A reflective sensor looks down through a 22 mm port in a vacuum lid. Please design the pane that closes the port.

Datum: port axis and the plane of the plastic ledge that carries the pane.
- Ledge: inside diameter 33.4 mm, with a surrounding wall of 40.2 bore.
- Below: a seal of 3 mm cord, mean diameter 28, pushing up with about 290 N.
- Above: a rubber cushion, mean diameter about 32, pressing down with about 550 N.
- A metal flange lies 5.5 mm above the ledge, outside 36.6 diameter. The pane must not touch it.

The lower face sees 0.01 mbar, the upper one atmosphere, at 15 to 60 °C. Keep the tensile stress from the air under 7 MPa. Both faces must be clear, and the lower one must seal. Quantity: 200 a year.

Quartz glass is clear, clean in vacuum and can be bought as polished sheet. So the faces come finished: the disc is only cut out and its edge ground.

At 5 mm thick, air bends it to 1.19 x 0.1 x (16.7/5)² = 1.3 MPa. A 2 mm pane would reach 8.3, over the limit. The cushion and the seal bend the pane in opposite directions and partly cancel. Its top stays 0.5 below the flange.

The diameter of 40 leaves 0.2 play in the plastic wall, so the disc drops in without binding. It overlaps the ledge by 3.3 all round. Both rims carry a 0.3 bevel, since a sharp glass edge chips in handling; 3.0 of flat bearing remains.

CAD program (build123d, mm):

```python
"""Small window."""

from math import cos, radians, sin
from types import SimpleNamespace
from build123d import *

def circle_of(pcd, count, start):
    angles = [radians(start + 360 * i / count) for i in range(count)]
    return [(pcd / 2 * cos(a), pcd / 2 * sin(a)) for a in angles]


SMALL = SimpleNamespace(at=(-48, 4), d=70, t=8, edge=0.7, bore=22, aperture=24, glass_d=40, glass_t=5,
                        ring=25, cushion=27, m=4, screws=circle_of(56, 4, 45), sink_d=8, sink_h=4.3)
GLASS_BEVEL = 0.3
ON_FLOOR = (Align.CENTER, Align.CENTER, Align.MIN)
port = SMALL

with BuildPart() as glass:
    Cylinder(port.glass_d / 2, port.glass_t, align=ON_FLOOR)
    chamfer(glass.edges().filter_by(GeomType.CIRCLE), GLASS_BEVEL)

result = glass.part
```
